- Function: a hand-turned screw that sets how far two rotary knives overlap, and bars their lifting until they have been moved apart sideways.
- Datum: top of a fixed cap, heights downward. The cap is 15 thick, with a bore of 10.1 and a recess of 19 from below, up to 10 under the datum.
- Moved part: a sprung block, threaded M10 × 1 through a 10.5 roof. Its top lies at 18.8 with new knives. It must be able to sink 2.1, where another part stops it, and the screw must end its rise at 3.3.
- Inside the block is a sleeve with its top at 29.8. The screw must meet it after 0.2 of rise. With the knives apart, a groove 6 wide and 3.3 deep lies there instead.
- Above the cap: a 5 mm lock nut, M10 × 1, then a push-on knob with bore 8, 19 deep, and a flat 7 that starts 4 above its foot.
- Shims 10 × 16, up to 2 thick, may be added under the cap to lower the screw.
- Upward force: 500 N. 80 a year.

The screw turns in the cap but doesn't travel; the block climbs on its thread, 1 mm a turn. A collar of 18 does this: it bears up against the recess and takes the 500 N, and gives the shims a seat. Its underside, 15.5 below the datum, stops the block after 3.3 of rise.

The lower end is a plain point, 5.6 in diameter and 4 long, which ends at 29.6. That is 0.2 above the sleeve, and slim enough for the groove. Fingers can force it against the sleeve, so the point is hardened. Hence stainless 420, which hardens and needs no plating on its threads.

It is turned in one piece, 55.6 long. The neck between thread and collar is 8.5: 500 N makes 9 MPa there. Above the cap come M10 × 1 for the lock nut, then a stem of 7.98 with a flat 3 from the axis, so the knob pulls off without tools.

The upper thread ends 8 above the cap, and the knob sits on its end. The shims set this height: the full 2 brings the knob's seat down to 6, which leaves 1 over the 5 mm lock nut. A thread that ended at 6 would do with new knives, but with all shims in, the seat would be at 4, and the knob would run 1 into the nut.

CAD program (CadQuery, mm):

```python
"""Depth screw. M10 x 1 in the block and for the lock nut; the collar bears under the cap, whose top is z = 0, with z upward. The hardened point stops on the sleeve (below, the cartridge's land) before the knives part; for reground knives, shims on the collar lower it."""

import cadquery as cq

SLIP = 0.02
DECK_Z = 845
KNIFE_D = 100
OVERLAP = 0.3
LOWER_Z = 906  # the lower knives' axis, above the floor
UPPER_Z = LOWER_Z + KNIFE_D - OVERLAP
REGRIND = 4  # off the upper knives' diameter over their life
LIFT = (-0.1 - REGRIND / 2, 3.3)
ENGAGED_LIFT = 0.2  # as far as the knobs lift until the knives are thrown off sideways
HOUSING_H = 205
CAP_T = 15
CASSETTE_TOP = DECK_Z + HOUSING_H + CAP_T
BLOCK_TOP = 40.5
DEPTH_THREAD = (10, 1, 9)
DEPTH_COLLAR, COLLAR_SINK = 18, 5
DEPTH_DOG, KNOB_FLAT = (5.6, 4), (3, 4)  # the screw's point; the flat that drives its knob, from the axis and from the knob's foot
CARTRIDGE_LAND = (59, 2.5)
DEPTH_TIP = UPPER_Z + CARTRIDGE_LAND[0] / 2 + ENGAGED_LIFT - CASSETTE_TOP
DEPTH_SHOULDER = UPPER_Z + BLOCK_TOP + LIFT[1] - CASSETTE_TOP
KNOB_BORE, KNOB_STEM = 8, 18
DEPTH_KNOB_UP = 8  # the knob's seat; it clears the 5 high lock nut by 1 with the full 2 of shims in

(d, pitch, _), (dog_d, dog_l) = DEPTH_THREAD, DEPTH_DOG
edge, dog_edge = 0.5, 0.2
thread_r, dog_r, collar_r = d / 2, dog_d / 2, DEPTH_COLLAR / 2
relief_r = (d - 1.5 * pitch) / 2
stem_r = (KNOB_BORE - SLIP) / 2
dog_top = DEPTH_TIP + dog_l
thread_top = DEPTH_SHOULDER - 2 * pitch
collar_top = COLLAR_SINK - CAP_T
stem_top = DEPTH_KNOB_UP + KNOB_STEM

# Half section about z
profile = [
    (0, DEPTH_TIP),
    (dog_r - dog_edge, DEPTH_TIP),
    (dog_r, DEPTH_TIP + dog_edge),
    (dog_r, dog_top),
    (thread_r - edge, dog_top),
    (thread_r, dog_top + edge),
    (thread_r, thread_top),
    (relief_r, thread_top),
    (relief_r, DEPTH_SHOULDER),
    (collar_r - edge, DEPTH_SHOULDER),
    (collar_r, DEPTH_SHOULDER + edge),
    (collar_r, collar_top - edge),
    (collar_r - edge, collar_top),
    (thread_r, collar_top),
    (thread_r, DEPTH_KNOB_UP),
    (stem_r, DEPTH_KNOB_UP),
    (stem_r, stem_top - edge),
    (stem_r - edge, stem_top),
    (0, stem_top),
]
screw = cq.Workplane("XZ").polyline(profile).close().revolve(360, (0, 0), (0, 1))

flat = cq.Workplane("XY", origin=(KNOB_FLAT[0], 0, DEPTH_KNOB_UP + KNOB_FLAT[1])).box(
    KNOB_BORE - KNOB_FLAT[0], 2 * KNOB_BORE, KNOB_STEM - KNOB_FLAT[1], centered=(False, True, False)
)

result = screw.cut(flat)
```
